A drone's propeller has two folding blades, held between a lower bar on the motor and this upper one. We build 3,200 propellers a year.

The blades pivot 30 mm either side of the rotor's axis. At each pivot an M3 screw comes down through this bar, a steel sleeve 5 mm across and 8 mm long, and the lower bar. The sleeve sets the gap between the bars. In the gap lies the blade's root, 18 mm across and 7 mm thick, under a bowed spring washer 10 mm across that presses up on this bar. The blades swing 110 degrees each way and must pass underneath.

At greatest thrust each blade pulls outward with about 1,000 N, shared equally by the two bars. Mass on the rotor costs response, so keep it low. Rain and dust.

The two blades pull against each other, so this is a tie: flat, straight and symmetrical. It is laser-cut from 2.5 mm 6061-T6, tumbled and anodised. Being flat underneath, it lets the blades swing past.

Its share is 500 N. The ends are 12 mm wide round the pivots, enough to cover the spring washers. The middle widens to 18 mm, with two tapered windows and two slots cut out to save mass. The weakest place is beside a window, where two strips of 3.2 x 2.5 mm carry 500 / 16 = 31 MPa. The screws press on their holes with 500 / (3 x 2.5) = 67 MPa. Both are low for this alloy, which matters as the load comes and goes on every flight.

The 3.2 mm pivot holes are drilled in a jig after cutting, because their spacing decides the rotor's balance.

The part in FreeCAD (millimetres):

```python
"""Upper hub bar."""

import math
import FreeCAD as App
import Part
from FreeCAD import Vector

PIVOT_R = 30
UPPER_BAR_T = 2.5


def outline(points, r):
    """A polygon with its corners rounded by r."""
    points = [Vector(*p) for p in points]
    corners, edges = [], []
    for a, b, c in zip(points[-1:] + points, points, points[1:] + points[:1]):
        back, ahead = (a - b).normalize(), (c - b).normalize()
        half = back.getAngle(ahead) / 2
        run, rise = r / math.tan(half), r / math.sin(half) - r
        corners.append([b + back * run, b + (back + ahead).normalize() * rise, b + ahead * run])
    for corner, following in zip(corners, corners[1:] + corners[:1]):
        edges.append(Part.Arc(*corner).toShape())
        edges.append(Part.LineSegment(corner[-1], following[0]).toShape())
    return Part.Face(Part.Wire(edges))


def oval(length, w, at=(0, 0)):
    x, y = at
    run, r = (length - w) / 2, w / 2
    return Part.Face(Part.Wire([
        Part.LineSegment(Vector(x - run, y - r, 0), Vector(x + run, y - r, 0)).toShape(),
        Part.Arc(Vector(x + run, y - r, 0), Vector(x + run + r, y, 0), Vector(x + run, y + r, 0)).toShape(),
        Part.LineSegment(Vector(x + run, y + r, 0), Vector(x - run, y + r, 0)).toShape(),
        Part.Arc(Vector(x - run, y + r, 0), Vector(x - run - r, y, 0), Vector(x - run, y - r, 0)).toShape(),
    ]))


PIVOTS_AT = [(-PIVOT_R, 0), (PIVOT_R, 0)]


def bar_outline(end_r, waist):
    """A hub bar: round ends at the pivots and a wider middle."""
    edges = []
    for s in (1, -1):
        edges.append(Part.Arc(Vector(s * PIVOT_R, -s * end_r, 0),
                              Vector(s * (PIVOT_R + end_r), 0, 0),
                              Vector(s * PIVOT_R, s * end_r, 0)).toShape())
        edges += Part.makePolygon([Vector(s * PIVOT_R, s * end_r, 0), Vector(s * 12, s * waist, 0),
                                   Vector(-s * 12, s * waist, 0), Vector(-s * PIVOT_R, s * end_r, 0)]).Edges
    return Part.Face(Part.Wire(edges))


drilled = True

up = Vector(0, 0, UPPER_BAR_T)
bar = bar_outline(6, 9).extrude(up)
for s in (1, -1):
    bar = bar.cut(outline([(s * 11.5, -5.8), (s * 23, -3.9), (s * 23, 3.9), (s * 11.5, 5.8)], 2).extrude(up))
    bar = bar.cut(oval(17, 4.6, (0, s * 3.9)).extrude(up))
if drilled:
    for x, y in PIVOTS_AT:
        bar = bar.cut(Part.makeCylinder(3.2 / 2, UPPER_BAR_T, Vector(x, y, 0)))

result = bar
Part.show(result)
```
